Design the first gear of a small reduction drive, the one on the motor's shaft.

Heights are measured from the motor's mounting face:
- Shaft: 2 mm, with a knurl of 2.02 mm from 1.8 to 4.3 mm; it ends at 4.5 mm.
- A boss on the motor, 6.15 mm across, stands 1.6 mm high round the shaft. The gear cover is at 4.9 mm.
- Mating wheel: 49 teeth, module 0.4, pressure angle 20°, profile shift −0.4, teeth from 1.9 to 4.2 mm. Its axis is 12.0 mm from the shaft.
- Reduction in this mesh: 49 to 11.
- Motor: 2.5 mN m at 10,300 rpm, limited to 3.4 mN m, running both ways.
- The part must not slip or work loose, and there is no room for a screw.

The drive is greased. 100,000 a year.

Eleven teeth at 20° would be undercut: without shift, 17 is the limit. A shift of +0.4 is more than the (17 − 11)/17 = 0.35 needed, and it matches the wheel's −0.4, so the centre distance stays 12.0 mm. It also moves the root out to a radius of 1.86 mm, which leaves 0.86 mm of metal over the bore.

The tooth load is small, 3.4/2.2 = 1.5 N, so brass is strong enough. It cuts fast: a blank is turned, drilled and reamed from bar, then hobbed.

The 2.0 mm bore is pressed on the 2.02 mm knurl, with a 0.3 mm lead-in on the motor side. The gear is 2.7 mm wide and sits from 1.8 to 4.5 mm. That clears the boss by 0.2 mm and covers the wheel's full face.

The model, in CadQuery:

```python
"""Pinion. z = 0 is its end away from the motor, 4.5 mm above the motor's mounting face, and z runs toward the motor. PINION_Y counts from 11 mm below that face."""

import math
import cadquery as cq

LEAD = 0.3  # lead-in of the bore
FAST = 0.4
SMALL_SHIFT = 0.4
FAST_T = 11
PINION_BORE = 2
MOTOR_PINION = (FAST, FAST_T, SMALL_SHIFT, 0.02)
PINION_Y = (12.8, 15.5)


def teeth(level, module, count, shift, backlash):
    """The outline of a spur gear with a pressure angle of 20 degrees; one tooth points along x."""
    pressure, pitch_r = math.radians(20), module * count / 2
    base_r, root_r, tip_r = pitch_r * math.cos(pressure), pitch_r - module * (1.25 - shift), pitch_r + module * (1 + shift)
    foot_r = max(base_r, root_r)
    middle_r = (foot_r + tip_r) / 2

    def involute(r):
        return math.tan(math.acos(base_r / r)) - math.acos(base_r / r)

    def half(r):
        thickness = module * (math.pi / 2 + 2 * shift * math.tan(pressure)) - backlash
        return thickness / (2 * pitch_r) + involute(pitch_r) - involute(max(r, base_r))

    def flank(k, r, side):
        angle = 2 * math.pi * k / count + side * half(r)
        return (r * math.cos(angle), r * math.sin(angle))

    outline = cq.Workplane("XY", origin=(0, 0, level)).moveTo(*flank(0, root_r, -1))
    for k in range(count):
        if foot_r > root_r:
            outline = outline.lineTo(*flank(k, foot_r, -1))
        outline = (
            outline.threePointArc(flank(k, middle_r, -1), flank(k, tip_r, -1))
            .threePointArc(flank(k, tip_r, 0), flank(k, tip_r, 1))
            .threePointArc(flank(k, middle_r, 1), flank(k, foot_r, 1))
        )
        if foot_r > root_r:
            outline = outline.lineTo(*flank(k, root_r, 1))
        outline = outline.threePointArc(flank(k + 0.5, root_r, 0), flank(k + 1, root_r, -1))
    return outline.close()


width = PINION_Y[1] - PINION_Y[0]
result = (
    teeth(0, *MOTOR_PINION)
    .extrude(width)
    .faces(">Z")
    .workplane(origin=(0, 0, width))
    .cskHole(PINION_BORE, PINION_BORE + 2 * LEAD, 90)
)
```
